This part ends a robot's forearm, holds the tilting wrist and houses its two drives; 400 a year, in dusty halls. From the wrist centre, x forward, y across, z up, the hollow neck ends at x −434 with a 94 mm spigot, 4 long, and four M8 threads on a 108 circle, 30° either side of vertical; the 100 wide wrist body tilts ±115° about y on a reducer (84 spigot, eight M4 on 93, seated at y +61) and a 100 × 10 bearing at y −51 to −61. Two motors, 60 square and 106 long, lie across at x −180 and −265, flanges at y +50 and −50, with belts to the wrist outside them, an 86 × 66 socket plate lies on top at x −295, z 70, and the load is 20 kg, up to 220 ahead of the wrist centre, with 216 N m of twist. The neck also has a 6 mm dowel at the top of the 108 circle. Each motor hangs on a sliding plate, held by four M5 on 44 × 82 and set by an eccentric on a fifth, and the cables from the neck need an M5 each for a clip and an earth lug.

It is a box at the back and two cheeks in front, with pockets on both sides: a shape for casting. Sand moulds suit 400 a year, and A356 tempered to T6 keeps weight off the joints behind.

The motors lie one behind the other and face opposite ways, so each side has one motor bay, 28 deep, and one belt channel, 17 deep. Flat rims at y ±78 take covers. The gap between the cheeks is milled to 103, not left as cast, so the wrist has 1.5 mm a side on every piece.

Four M8 screws pull the 15 mm rear flange onto the neck. At 16 kN each they grip with 4 × 16 × 0.15 × 54 = 518 N m, over twice the twist. They sit inside the box, so four threaded holes at the root of the gap let a straight driver through and are plugged afterwards.

The model, in CadQuery:

```python
"""Forearm fork."""

import math
import cadquery as cq

FOREARM_L = 830  # J3 to the wrist centre
DRAFT = 1.5
LEAD = 0.5  # lead-in chamfer of seats and spigots
EDGE_BREAK = 0.3  # machined edges that a hand meets are broken by so much in the programs
PITCH = {3: 0.5, 4: 0.7, 5: 0.8, 6: 1, 8: 1.25, 10: 1.5, 12: 1.75}
CLEAR = {3: 3.4, 4: 4.5, 5: 5.5, 6: 6.6, 8: 9, 10: 11, 12: 13.5}
ACCESS_PLUG_D, ACCESS_PLUG_PITCH = 16, 1.5
RING_LEAD = (2, 30)
MARK_W = 4  # zero notches: a gauge plate of this thickness drops into both of a pair
R5_SPIGOT, R5_FLANGE, R5_PCD, R5_SCREWS, R5_SCREW = 84, 102, 93, 8, 4
COLLAR_X = 215
NECK_L = 181
NECK_SPIGOT, NECK_BORE, NECK_PCD, FORK_SCREW, FORK_ROOM_R, ACCESS_X = 94, 88, 108, 8, 70, -130
CLIP_AT = cq.Vector(-385, -4, 0)
FORK_EARTH = cq.Vector(-245, 50, -42)
CLIP_SCREW = 15
FORK_BACK = COLLAR_X + NECK_L - FOREARM_L
FORK_HALF, FORK_R, FORK_HEEL, FORK_CROWN, FORK_FLANGE = 78, 62, (-360, 66), 3, 15
FORK_ROWS = ((FORK_BACK - 5, 77.5, 77.5, 2), (-412, 77.4, 78.5, 2.1), (-380, 77.2, 79, 2.5), (-335, 76.5, 76.5, 3), (-280, 75, 71, 3.4), (-235, 70, 66, 3.4), (-195, 62, 59, 3.4))
SLOT_HALF, SLOT_X = 51.5, -80
FORK_GROOVE_X, FORK_GROOVE_R = FORK_BACK + 8, 75  # the roots of four short V-grooves ahead of the seam
BAY_X, BAY_HALF, BAY_FLOOR, BAY_WINDOW, CHANNEL_HALF, CHANNEL_FLOOR = -140, 50, 50, 33, 36, 61
COVER_SCREWS, COVER_BOLTS = ((-362, 60), (-277, 56), (-118, 56), (0, 57)), ((-93, 49), (-44, 49))  # M4, sunk; M6, standing proud
TOOL_PAD_X = -295
TOOL_PAD_Z = 70
TOOL_PLATE = (86, 66)
TOOL_HOLES = (72, 52)
TOOL_WINDOW = (58, 40)
BELT_PITCH = 5
PULLEY_TEETH = 24
BELT_TEETH = (96, 130)
MOTOR_SLOTS = (44, 82)
ECCENTRIC_THROW = 2.5
ECCENTRIC_Y = 39
WRIST_BEARING = (80, 100, 10)
PX, NX, PY, NY, PZ, NZ = (cq.Vector(*v) for v in ((1, 0, 0), (-1, 0, 0), (0, 1, 0), (0, -1, 0), (0, 0, 1), (0, 0, -1)))
J5_MOTOR_X, J6_MOTOR_X = (-(n - PULLEY_TEETH) * BELT_PITCH / 2 for n in BELT_TEETH)


class Holes:
    def __init__(self, spots, way, d, depth, kind="drill", pitch=None):  # mouths, the way out of them; kind: drill, ream, tap, bore, seat, or sealed (a seat with the long lead-in that an O-ring needs)
        self.spots, self.way, self.d, self.depth, self.kind, self.pitch = spots, way, d, depth, kind, pitch


def facing(at, way):
    """A plane through a point that looks a given way."""
    return cq.Plane(at, (0, 1, 0) if abs(way.x) > 0.001 else (1, 0, 0), way)


def side(y):
    """The side view's plane at y: a sketch on it runs along x and z."""
    return cq.Plane((0, y, 0), (1, 0, 0), (0, -1, 0))


def ring(at, way, pcd, count, start=0):
    turns = [math.radians(start + 360 * k / count) for k in range(count)]
    return [facing(at, way).toWorldCoords((pcd / 2 * math.cos(t), pcd / 2 * math.sin(t))) for t in turns]


def corners(at, way, length, width):
    return [facing(at, way).toWorldCoords((a * length / 2, b * width / 2)) for a, b in ((1, 1), (-1, 1), (-1, -1), (1, -1))]


def oblong(x0, x1, y0, y1, r):
    """The corner circles of a rounded rectangle."""
    return [(x1 - r, y0 + r, r), (x1 - r, y1 - r, r), (x0 + r, y1 - r, r), (x0 + r, y0 + r, r)]


def centred(size, r, x=0, y=0):
    return oblong(x - size[0] / 2, x + size[0] / 2, y - size[1] / 2, y + size[1] / 2, r)


def grown(circles, by):
    return [(x, y, r + by) for x, y, r in circles]


def mirrored(lower):
    """The circles of an outline that is symmetric about x, from those of its lower half."""
    return [*lower, *((x, -y, r) for x, y, r in lower[::-1] if y)]


def arcs(circles):
    """A band pulled anticlockwise round circles (x, y, r; r < 0 in a hollow corner): where it meets, rounds and leaves each."""
    normals = [math.atan2(v - y, u - x) - math.acos(max(-1, min(1, (r - s) / math.hypot(u - x, v - y))))
               for (x, y, r), (u, v, s) in zip(circles, [*circles[1:], circles[0]])]
    spans = [(a, (b - a) % math.tau if r > 0 else -((a - b) % math.tau)) for (_, _, r), a, b in zip(circles, [normals[-1], *normals], normals)]
    return [[(x + r * math.cos(a + f * turn), y + r * math.sin(a + f * turn)) for f in (0, 0.5, 1)] for (x, y, r), (a, turn) in zip(circles, spans)]


def outline(circles, plane="XY"):
    """That band as a closed wire: lines and tangent arcs."""
    bends = arcs(circles)
    band = cq.Workplane(plane).moveTo(*bends[0][0])
    for (_, m, b), (c, _, _) in zip(bends, [*bends[1:], bends[0]]):
        band = band.threePointArc(m, b)
        if math.dist(b, c) > 1e-3:
            band = band.lineTo(*c)
    return band.close()


def tapered(circles, plane, height, draft=DRAFT):
    """A prism on an outline that narrows with its height."""
    foot = outline(circles, plane).val()
    top = outline(grown(circles, -height * math.tan(math.radians(draft))), plane).val()
    return cq.Workplane(obj=cq.Solid.makeLoft([foot, top.translate(plane.zDir * height)], True))


def drafted(circles, half, draft=DRAFT):
    """A side-view outline drawn from the parting plane to both sides."""
    near = tapered(circles, side(0), half, draft)
    return near.union(near.mirror("XZ"))


def tap_drill(holes):
    return round(holes.d - (holes.pitch or PITCH[holes.d]), 1)


def pilot_depth(holes):
    """How deep the tap drill goes."""
    return holes.depth + 2.5 * (holes.pitch or PITCH[holes.d])


def hole_profile(holes):
    r, depth = holes.d / 2, holes.depth
    point = math.tan(math.radians(20))
    if holes.kind == "tap":
        core = tap_drill(holes) / 2
        return [(0, 0), (r, 0), (r, -depth), (core, -depth), (core, -pilot_depth(holes)), (0, -pilot_depth(holes) - core * point)]
    if holes.kind == "ream":
        return [(0, 0), (r, 0), (r, -depth), (r - 0.1, -depth), (r - 0.1, -depth - 1), (0, -depth - 1 - r * point)]
    if holes.kind == "sealed":
        length, angle = RING_LEAD
        return [(0, 0), (r + length * math.tan(math.radians(angle)), 0), (r, -length), (r, -depth), (0, -depth)]
    if holes.kind == "seat":
        return [(0, 0), (r + LEAD, 0), (r, -LEAD), (r, -depth), (0, -depth)]
    return [(0, 0), (r, 0), (r, -depth), (0, -depth - r * point * (holes.kind == "drill"))]


def sink(part, *patterns):
    """Cuts hole patterns into a part."""
    for holes in patterns:
        tool = cq.Workplane("XZ").polyline(hole_profile(holes)).close().revolve(360, (0, 0, 0), (0, 1, 0)).val()
        part = part.cut(cq.Workplane().newObject([tool.moved(cq.Location(facing(spot, holes.way))) for spot in holes.spots]))
    return part


def bore(at, way, d, depth, kind="bore"):
    return Holes([cq.Vector(*at)], way, d, depth, kind)


def notch(part, start, way, along, length, depth):
    """Cuts a zero notch into a part, from its inner end, the way out of it and the way it runs."""
    floor = cq.Plane(start - way * depth, along, way)
    return part.cut(outline([(length, 0, MARK_W / 2), (0, 0, MARK_W / 2)], floor).extrude(depth + 1))


def fork_circle(at, way):
    """The four screws between neck and fork: two at the top and two at the bottom, where the load's moment pulls."""
    return [p for start in (60, 120) for p in ring(at, way, NECK_PCD, 2, start)]


FORK_PILOT = bore((FORK_BACK, 0, 0), NX, NECK_SPIGOT, 5, "seat")
FORK_BORE = bore((FORK_BACK, 0, 0), NX, NECK_BORE, FORK_FLANGE + 1)
FORK_BOLTS = Holes(fork_circle((FORK_BACK, 0, 0), NX), NX, CLEAR[FORK_SCREW], FORK_FLANGE + 1)
FORK_ACCESS = Holes(fork_circle((ACCESS_X, 0, 0), PX), PX, ACCESS_PLUG_D, 14, "tap", ACCESS_PLUG_PITCH)  # those screws and a straight driver go in through these
FORK_PIN = Holes([cq.Vector(FORK_BACK, 0, NECK_PCD / 2)], NX, 6, 9, "ream")
FORK_BACK_FACE = bore((FORK_BACK + FORK_FLANGE, 0, 0), NX, NECK_PCD + 16, 6)
COVER_SPOTS = [(FORK_R - 5, 0), *COVER_SCREWS, *((x, -z) for x, z in COVER_SCREWS)]
COVER_BOLT_SPOTS = [(x, way * z) for x, z in COVER_BOLTS for way in (1, -1)]
COVER_TAPS, COVER_BOLT_TAPS = ([Holes([cq.Vector(x, way.y * FORK_HALF, z) for x, z in spots], way, d, 2 * d + 3, "tap") for way in (PY, NY)] for spots, d in ((COVER_SPOTS, 4), (COVER_BOLT_SPOTS, 6)))
J5_SEAT = bore((0, CHANNEL_FLOOR, 0), PY, R5_SPIGOT, 12, "sealed")
J5_CASE_TAPS = Holes(ring((0, CHANNEL_FLOOR, 0), PY, R5_PCD, R5_SCREWS), PY, R5_SCREW, 11.5, "tap")
J5_BEARING_SEAT = bore((0, -CHANNEL_FLOOR, 0), NY, WRIST_BEARING[1], 12, "seat")  # H7: the outer ring floats
MOTOR_PLATE_TAPS = [Holes(corners((x, way.y * BAY_FLOOR, 0), way, *MOTOR_SLOTS), way, 5, 16, "tap") for x, way in ((J5_MOTOR_X, PY), (J6_MOTOR_X, NY))]
ECCENTRIC_TAPS = [Holes([cq.Vector(x, way.y * BAY_FLOOR, way.y * (ECCENTRIC_Y + ECCENTRIC_THROW))], way, 5, 16, "tap") for x, way in ((J5_MOTOR_X, PY), (J6_MOTOR_X, NY))]
CLIP_TAP, FORK_EARTH_TAP = Holes([CLIP_AT + NZ * CLIP_SCREW], PY, 5, 16, "tap"), Holes([FORK_EARTH], PY, 5, 9, "tap")
TOOL_PLATE_TAPS = Holes(corners((TOOL_PAD_X, 0, TOOL_PAD_Z), PZ, *TOOL_HOLES), PZ, 4, 9, "tap")
FORK_FLAT, FORK_FLAT_Z = oblong(-170, -160, -44, 44, 4.9), FORK_R + 2.5  # for a spirit level
CHEEK_MARK = (cq.Vector(0, SLOT_HALF - 2, FORK_R + 1), PZ, PY, 10, 3)  # J5


def fork_outline():
    """The side view of the covers and their pads."""
    x, r = FORK_HEEL
    return mirrored([(x, 0, r), (x + 84, -FORK_R - 300, -300), (0, 0, FORK_R)])


def bay_outline():
    """The pocket for a motor plate."""
    return mirrored([(FORK_HEEL[0], 0, BAY_HALF), (BAY_X - 10, 10 - BAY_HALF, 10)])


def bay_window():
    return mirrored([(FORK_HEEL[0] - 10, 0, BAY_WINDOW), (BAY_X - 13, 10 - BAY_WINDOW, 10)])


def channel_outline():
    """The belt's way to the wrist."""
    nose = R5_FLANGE / 2 + 1
    return mirrored([(BAY_X - 20, 10 - CHANNEL_HALF, 10), (-math.sqrt((nose + 4) ** 2 - (CHANNEL_HALF + 4) ** 2), -CHANNEL_HALF - 4, -4), (0, 0, nose)])


def fork_section(x, half, high, n):
    """A full oval across the forearm, leaning in from the parting plane."""
    lean, edges = 0.03 * min(n - 2, 1), []
    rays = [(math.sin(t), math.cos(t)) for t in (math.pi * k / 14 for k in range(1, 14))]
    oval = [(a / size, b / size) for a, b in rays for size in [(a ** n + abs(b) ** n) ** (1 / n)]]
    for way in (1, -1):
        points = [(x, 0, high), *((x, way * half * a, high * b * (1 - lean * a)) for a, b in oval), (x, 0, -high)]
        edges.append(cq.Edge.makeSpline([cq.Vector(*p) for p in points], [cq.Vector(0, way, -lean), cq.Vector(0, -way, -lean)]))
    return cq.Wire.assembleEdges(edges)


def fork_skin():
    crown = FORK_HALF * math.tan(math.radians(FORK_CROWN))
    skin = cq.Workplane(obj=cq.Solid.makeLoft([fork_section(*row) for row in FORK_ROWS]))
    skin = skin.cut(cq.Workplane(facing((FORK_BACK, 0, 0), NX)).rect(400, 400).extrude(60))
    vee = (
        cq.Workplane("XZ")
        .polyline([(FORK_GROOVE_X, FORK_GROOVE_R), (FORK_GROOVE_X + 6, FORK_GROOVE_R + 6), (FORK_GROOVE_X - 6, FORK_GROOVE_R + 6)])
        .close()
        .extrude(40, both=True)
    )
    for k in range(4):
        skin = skin.cut(vee.rotate((0, 0, 0), (1, 0, 0), 45 + 90 * k))
    skin = skin.union(drafted(grown(fork_outline(), crown), FORK_HALF, FORK_CROWN))
    return skin.union(drafted(centred((TOOL_PLATE[0] + 4, 20), 3, TOOL_PAD_X, TOOL_PAD_Z - 7), TOOL_PLATE[1] / 2 + 1))


def fork_room():
    """The motor bay, its side windows, the way from the neck and the pillar of the P-clip."""
    inner = FORK_BACK + FORK_FLANGE
    bay = outline(oblong(-BAY_FLOOR + 14, BAY_FLOOR - 14, -55.5, 55.5, 8), facing((inner + 20, 0, 0), PX)).extrude(BAY_X - 1 - inner - 20)
    throat = (
        cq.Workplane("XY")
        .polyline([(FORK_BACK - 10, 0), (FORK_BACK - 10, NECK_BORE / 2 - 3), (inner + 2, NECK_BORE / 2 - 3), (inner + 2, FORK_ROOM_R), (inner + 60, FORK_ROOM_R), (inner + 110, 40), (inner + 110, 0)])
        .close()
        .revolve(360, (0, 0, 0), (1, 0, 0))
    )
    throat = throat.edges(cq.selectors.RadiusNthSelector(-1)).edges("<X").fillet(1.5)
    throat = throat.edges(cq.selectors.RadiusNthSelector(-1)).edges(">X").fillet(20)
    windows = outline(bay_window(), "XZ").extrude(BAY_FLOOR + 12, both=True)
    pillar = outline(centred((16, 70), 5, CLIP_AT.x, -42), side(CLIP_AT.y)).extrude(13)
    return bay.union(throat).union(windows).cut(pillar)


def slot_outline():
    """The gap between the cheeks is milled, so that the wrist keeps its 1.5 a side on every casting."""
    return mirrored([(SLOT_X, 0, SLOT_HALF), (FORK_R + 14, 10 - SLOT_HALF, 10)])


def slot_room():
    """With a flat for each plug in its end."""
    room = outline(slot_outline()).extrude(80, both=True)
    for p in FORK_ACCESS.spots:
        room = room.union(cq.Workplane(facing(p, PX)).circle(ACCESS_PLUG_D / 2 + 2).extrude(20))
    return room


def tool_seat():
    return centred((TOOL_PLATE[0] + 8, TOOL_PLATE[1] + 12), 10, TOOL_PAD_X)


def make_forearm_fork():
    fork = fork_skin().cut(fork_room()).cut(slot_room())
    for way in (1, -1):
        fork = fork.cut(outline(bay_outline(), side(way * BAY_FLOOR)).extrude(-way * 40))
        fork = fork.cut(outline(channel_outline(), side(way * CHANNEL_FLOOR)).extrude(-way * 30))
    pad = facing((0, 0, TOOL_PAD_Z), PZ)
    fork = fork.cut(outline(tool_seat(), pad).extrude(15))
    fork = fork.cut(outline(centred(TOOL_WINDOW, 7, TOOL_PAD_X), pad).extrude(-20))
    fork = fork.cut(outline(FORK_FLAT, facing((0, 0, FORK_FLAT_Z), PZ)).extrude(10))
    fork = fork.cut(tapered(FORK_FLAT, facing((0, 0, FORK_FLAT_Z + EDGE_BREAK), PZ), 2, -45))
    fork = sink(fork, FORK_PILOT, FORK_BORE, FORK_BACK_FACE, FORK_BOLTS, FORK_ACCESS, FORK_PIN, *COVER_TAPS, *COVER_BOLT_TAPS, J5_SEAT, J5_CASE_TAPS, J5_BEARING_SEAT)
    fork = sink(fork, *MOTOR_PLATE_TAPS, *ECCENTRIC_TAPS, CLIP_TAP, FORK_EARTH_TAP, TOOL_PLATE_TAPS)
    return notch(fork, *CHEEK_MARK)


result = make_forearm_fork()
```
